The spindle turns a camera fork without end, at 60 degrees/s, and passes its cable up the middle. Depths are measured down from its top face, on which the fork sits.

- Fork: six M3 screws from above on a 32 mm circle. They end in the pulley, which lies from 6.7 to 15.7 mm deep and has a 17 mm bore. The fork's spigot is 19.7 mm across and 1.2 mm long. A groove 5 mm wide in the fork's underside runs outward from the middle, and is 3.6 mm high from 18 mm off the axis to its end at 26 mm.
- Seal: 40 mm inside, 0.5 to 4.5 mm deep, its lip rubbing on the spindle. Rain and grit reach it.
- Two bearings of 17 mm bore, from 15.7 to 33.7 mm deep. A retaining ring for a 16.2 x 1.1 mm groove goes below them.
- Slip ring: 12.4 mm across and 18 mm long, inserted from below, its top 9.7 mm deep. Its 2.6 mm lead must leave sideways under the fork.

Belt pull is 8 N. One per robot, 100 a year.

Seal track, bearing journal and bore must run true to each other, so all are turned in one chucking from 6061. A flange of 40 mm is at once the fork's seat and the seal's track. It is 6.7 mm thick, which fills the height down to the pulley, so the six screws clamp fork, flange and pulley together. Bare, the track would have about 100 HV, where a lip seal asks for some 450 HV (45 HRC), and grit under the lip would score it. So it is hard anodised 0.03 mm thick, which gives 400 to 500 HV, and then polished. Half of the layer grows outward, so the track is turned to 39.97 mm to end at 40 mm. Journal and bore are masked, to keep their fits. The track's wear under a gritty lip is still to be tested.

The journal is 16.98 mm, so the bearings slide on. Their inner rings turn under the belt's pull and would creep, so they are bonded with a weak retaining compound, which a puller undoes. The bore of 12.5 mm takes the slip ring. That leaves 2.2 mm of wall, and 1.8 mm under the ring's groove, ample for 8 N. Higher up the bore narrows to 11.5 mm, and this shoulder stops the slip ring at its height.

A well of 20 mm centres the fork. From it a slot 5 mm wide and 3 mm deep leads the cable outward. It ends 1.7 mm short of the flange's edge, so the seal's track stays whole, and the cable rises over this rim in the fork's groove.

The part in CadQuery (millimetres):

```python
"""Pan spindle. The pan seal runs on its flange, whose rim is hard anodised and polished. The cable leaves by the slot, where it is potted."""

import cadquery as cq

DECK_AT = 27
DECK_T = 3
DOME_BEARING, SPACER_L = (17, 26, 5), 8  # 6803
LARGE_HUB = (19.5, 2)
LARGE_W = 7
PAN_SEAL = (40, 47, 4)
SPINDLE_FOOT, SPINDLE_TOP, SPINDLE_BORE, SPINDLE_WELL, SPINDLE_SLOT = 9.5, 45.7, 12.5, (20, 1.5), (5, 3, 18.3)  # slot: wide, deep, long
SPINDLE_FLANGE = (PAN_SEAL[0], SPINDLE_TOP - DECK_AT - DECK_T - LARGE_HUB[1] - LARGE_W)
YOKE_SCREW_R = 16
SLIP_RING = 18
SLIP_AT = 18
SLIP_STEP = 0.5
CLEARANCE = {2.2: 2.5, 2.5: 2.9, 2.9: 3.3, 3: 3.4, 4: 4.5}

PAN_CLIP_AT = DECK_AT + DECK_T - 2 * DOME_BEARING[2] - SPACER_L - 0.1


def spindle_section():
    """From the top of its flange."""
    r, hole, (flange, t), (well, deep) = DOME_BEARING[0] / 2 - 0.01, SPINDLE_BORE / 2, SPINDLE_FLANGE, SPINDLE_WELL
    foot, clip, stop = (z - SPINDLE_TOP for z in (SPINDLE_FOOT, PAN_CLIP_AT, SLIP_AT + SLIP_RING))
    return [(hole, foot), (r - 0.5, foot), (r, foot + 0.5), (r, clip - 1.1), (r - 0.4, clip - 1.1), (r - 0.4, clip), (r, clip), (r, -t), (flange / 2, -t), (flange / 2, -1), (flange / 2 - 0.5, 0), (well / 2, 0), (well / 2, -deep), (hole - SLIP_STEP, -deep), (hole - SLIP_STEP, stop), (hole, stop)]


def spindle_slot():
    wide, deep, long = SPINDLE_SLOT
    return (
        cq.Workplane("XY")
        .moveTo(0, (long - wide / 2) / 2)
        .slot2D(long + wide / 2, wide, 90)
        .extrude(-deep)
    )


yoke_screws = (
    cq.Workplane("XY")
    .polarArray(YOKE_SCREW_R, 0, 360, 6)
    .circle(CLEARANCE[3] / 2)
    .extrude(-SPINDLE_FLANGE[1])
)

spindle = (
    cq.Workplane("XZ")
    .polyline(spindle_section())
    .close()
    .revolve(360, (0, 0, 0), (0, 1, 0))
    .cut(spindle_slot())
    .cut(yoke_screws)
)

result = spindle
```
